A glass lifter's tilting bar is held down by two hooks on one shaft. This part is the hook that also carries the hand knob. Datum: shaft axis, x along the bar, y up.

- Shaft: 15.8 mm, with a flat 6.5 mm above its centre over the last 7.8 mm. A washer on its end must clamp the part.
- Catch: a fixed 16 mm pin, centred at (0, −72) when shut. As the bar comes down, the pin arrives from below and the hook must snap on by itself.
- Opening: 14° clockwise frees the pin.
- Stops: 10 mm round heads at (22, −22) for shut and (51.3, −9.7) for open.
- Knob stem: M10×1 thread, 62 mm from the shaft, 20° above x.
- Load: 3.5 kN in normal use, 19 kN if a flat pane is hoisted with the latch shut. It must not slip off under load.
- Outdoors; 200 a year.

The 19 kN case decides the material. The spine beside the pin is 21.5 mm wide and its centre lies 19 mm off the line of pull. In 8 mm plate, tension and bending add up to about 700 MPa. S355 would yield; wear steel of 450 HB, good for some 1,200 MPa, does not. It is laser cut, drilled and zinc flake coated.

The thickness of 8 mm stands 0.2 mm proud of the shaft's end, so the washer clamps it. The bore has a flat to match the shaft.

The jaw reaches 9 mm past the pin's centre. Its floor has a hollow 0.8 mm deep, in which the loaded pin settles and from which the hook cannot slip. Underneath, a ramp lets the rising pin push the hook aside. Turned by 14°, the jaw's tip moves to x = −11 and clears the pin.

The arm to the knob is 20 mm wide, so its lower edge meets the open stop at 14°.

The model, in CadQuery:

```python
"""Latch lever."""

from math import cos, radians, sin, sqrt
import cadquery as cq

PLATE_T = 8
END_PLAY = 0.5
STEM_D = 10
LATCH_Z = 182
LATCH_D = 16
LATCH_FLAT = 6.5
CATCH_Z = 110
CATCH_D = 16
JAW_REACH, JAW_PLAY, JAW_HOLLOW = 9, 0.4, 0.8  # the loaded catch pin lies in a hollow, from which the hooks cannot slip
LATCH_HUB = 17
LEVER_L = 62
LEVER_ANGLE = 20
LEVER_HALF = 10


def polar(radius, angle):
    return radius * cos(radians(angle)), radius * sin(radians(angle))


def plate(corners):
    """A plate through corners (x, y) or (x, y, radius)."""
    body = cq.Workplane("XY").polyline([c[:2] for c in corners]).close().extrude(PLATE_T)
    for x, y, radius in (c for c in corners if len(c) == 3):
        corner = cq.selectors.NearestToPointSelector((x, y, PLATE_T / 2))
        body = body.edges("|Z").edges(corner).fillet(radius)
    return body


def lobe(tip, width):
    """A round-ended arm of a latch plate, from its shaft to a tip."""
    return (
        cq.Workplane("XY")
        .center(tip[0] / 2, tip[1] / 2)
        .slot2D(LEVER_L + width, width, LEVER_ANGLE)
        .extrude(PLATE_T)
    )


def flatted_hole():
    flat = LATCH_FLAT + 0.1
    half = sqrt((LATCH_D / 2) ** 2 - flat**2)
    return (
        cq.Workplane("XY")
        .moveTo(-half, flat)
        .threePointArc((0, -LATCH_D / 2), (half, flat))
        .close()
        .extrude(PLATE_T)
    )


tip = polar(LEVER_L, LEVER_ANGLE)
width = 2 * LEVER_HALF

# The two hooks share 7 kN with the pane upright, and bear the 38 kN of a flat pane that is raised with the latch left shut.
pin, throat = CATCH_Z - LATCH_Z, CATCH_D / 2 + END_PLAY
jaw = pin - CATCH_D / 2 - JAW_PLAY
hollow = jaw - JAW_HOLLOW + throat
corners = [(-LATCH_HUB, LATCH_HUB, 16), (-LATCH_HUB, -10), (-11, -36, 4), (-30, pin + 7, 15), (-30, jaw - 14, 12), (-11, jaw - 14, 4),
           (JAW_REACH, jaw - 2, 1), (JAW_REACH, jaw, 0.8), (0, jaw), (-throat, hollow), (-throat, pin + 6, 8), (13, -49, 8),
           (LATCH_HUB, -30, 20), (LATCH_HUB, LATCH_HUB, 16)]

result = (
    plate(corners)
    .cut(cq.Workplane("XY").moveTo(0, hollow).circle(throat).extrude(PLATE_T))
    .union(lobe(tip, width))
    .cut(flatted_hole())
    .cut(cq.Workplane("XY").moveTo(*tip).circle(STEM_D / 2).extrude(PLATE_T))
)
```
